Where the belt enters and leaves a tunnel dryer, something has to bridge the opening and hold up the insulation above it. The bridge meets two upright steel strips, 50.8 mm wide, whose facing sides are 2,477.3 mm apart. Nothing may hang lower than 1,450 mm above the floor, where the trays pass. A rock wool slab 50.8 mm thick, weighing 10 kg, stands on top from 1,500.8 mm upward. The air beside it can reach 200 °C. Yearly need: 24.

This is a light load on a long span, so stiffness matters more than strength. A 50.8 mm square tube with 3 mm walls fills the height between opening and wool, and is as wide as the slab and the side strips. Tube and wool together weigh about 21 kg. On simple supports the sag is 5 x 206 N x 2,477³ / (384 x 210,000 x 205,000) = 0.9 mm.

S235 keeps enough strength at 200 °C for this. The piece is sawn square at both ends, without holes, and welded to the strips. Fully heated it would grow about 5 mm and push them apart; the mouth should run cooler than that, but I would look at those welds after the first weeks.

The part in CadQuery (millimetres):

```python
"""Mouth lintel, drawn standing along Z about its middle. In place it lies level across the mouth, its underside 1450 above the floor."""

import cadquery as cq

LINER = 1.52
SKIN = 1.9
PLATE_6 = 6.35
ONE = 25.4
TWO = 50.8
THREE = 76.2
BOX_2 = (TWO, TWO, 3)
TUNNEL_HALF = 1350
BOARD = ONE  # insulation between the hot liner and every member of the frame
STUD_Y = TUNNEL_HALF - SKIN - THREE / 2
ROOM_HALF = STUD_Y - THREE / 2 - BOARD
CLEAR_HALF = ROOM_HALF - LINER
COVER_HALF = CLEAR_HALF - PLATE_6
section = BOX_2
length = 2 * COVER_HALF

w, h, wall = section
bore = (
    cq.Workplane("XY")
    .box(w - 2 * wall, h - 2 * wall, length)
    .edges("|Z")
    .fillet(wall)
)
piece = (
    cq.Workplane("XY")
    .box(w, h, length)
    .edges("|Z")
    .fillet(2 * wall)
    .cut(bore)
)

result = piece
```
